Behind a robot's elbow, a servo motor of 2.5 kg and 4.8 Nm peak must stand back from its mounting plate to make room for a shaft coupling, 32 mm across and 46 mm long. The plate has a 44 mm hole and four M5 threads on a 70 mm circle, at 45 degrees; the motor has a 60 mm square flange with matching holes, a 50 mm pilot 3 mm high, and a shaft shoulder 4 mm high. From the plate's rear face, the coupling reaches 4.2 mm forward and 41.8 mm back. Its rear clamp screw, 35.8 mm back and 11 mm to the right of the axis, seen from behind, must be tightened from above once all is in place, and the joint then closed against hosed water. Motors on both sides stand 34 mm from the axis. Yearly need: 1,500.

The length follows from the coupling: 41.8 mm behind the plate, the motor's 4 mm shoulder and 2.2 mm of air make 48 mm. The outside repeats the motor's 60 mm square, which leaves 4 mm to each neighbour.

I mill it from a sawn block of 6061-T6. A spigot of 43.96 mm, 4 mm high, centres it in the plate, and a 50 mm recess, 4 mm deep, takes the motor's pilot. The 38 mm bore clears the coupling by 3 mm all round. Four 5.5 mm holes run right through, so the motor's own long screws clamp motor, spacer and plate together.

An M10 thread through the upper wall, 35.8 mm from the plate and 11 mm aside, lies straight over the clamp screw. A hex key passes through it, and a sealed screw plug then closes it. The hole ends 3 mm short of the motor's recess, so it doesn't cut into that seat.

Bare metal faces would still let hosed water in. So both end faces get a bead of sealant inside the four screws, and the screws get thread locker, as their threads run through the plate.

The part in CadQuery (millimetres):

```python
"""Motor spacer. The plate's rear face is z = 0, the motor lies toward +z, and -y is up."""

import cadquery as cq

CLEARANCE = 5.5  # M5
PLAY = 0.04  # comes off a pilot

# Servo motor
MOTOR_SIDE = 60
MOTOR_PILOT = 50
MOTOR_SCREWS_RADIUS = 35

SPIGOT_HIGH = 4
ARM_BACK = -45
MOTOR_PLATE_T = 10
SPACER_T = 48
PLATE_FACE = ARM_BACK - MOTOR_PLATE_T
A5_TUBE_AT = -50
A6_FLANGE = (16.5, 0.8)  # diameter and thickness of the flange on the bearing whose inner ring the coupling's front end lies against
SPACER_PILOT = 44
SPACER_BORE = 38
LEAD = 0.5
COUPLING_LENGTH = 46
COUPLING_AT, CLAMP_ASIDE, CLAMP_IN = A5_TUBE_AT - A6_FLANGE[1] - COUPLING_LENGTH, 11, 6
ACCESS_THREAD = (10, 20)  # diameter and depth

spigot = (
    cq.Workplane("XY")
    .circle((SPACER_PILOT - PLAY) / 2)
    .extrude(-SPIGOT_HIGH)
    .faces("<Z")
    .edges()
    .chamfer(LEAD)
)

access_thread = (
    cq.Workplane("XZ", origin=(0, -MOTOR_SIDE / 2, 0))
    .center(-CLAMP_ASIDE, PLATE_FACE - COUPLING_AT - CLAMP_IN)
    .circle(ACCESS_THREAD[0] / 2)
    .extrude(-ACCESS_THREAD[1])
)

result = (
    cq.Workplane("XY")
    .rect(MOTOR_SIDE, MOTOR_SIDE)
    .extrude(SPACER_T)
    .edges("|Z")
    .fillet(MOTOR_SIDE / 10)
    .union(spigot)
    # bore and motor pilot
    .faces(">Z")
    .workplane(origin=(0, 0, SPACER_T))
    .cboreHole(SPACER_BORE, MOTOR_PILOT, SPIGOT_HIGH)
    .faces(">Z")
    .edges("%CIRCLE")
    .edges(cq.selectors.RadiusNthSelector(-1))
    .chamfer(LEAD)
    # motor screws
    .faces(">Z")
    .workplane(origin=(0, 0, SPACER_T))
    .polarArray(MOTOR_SCREWS_RADIUS, 45, 360, 4)
    .hole(CLEARANCE)
    .cut(access_thread)
)
```
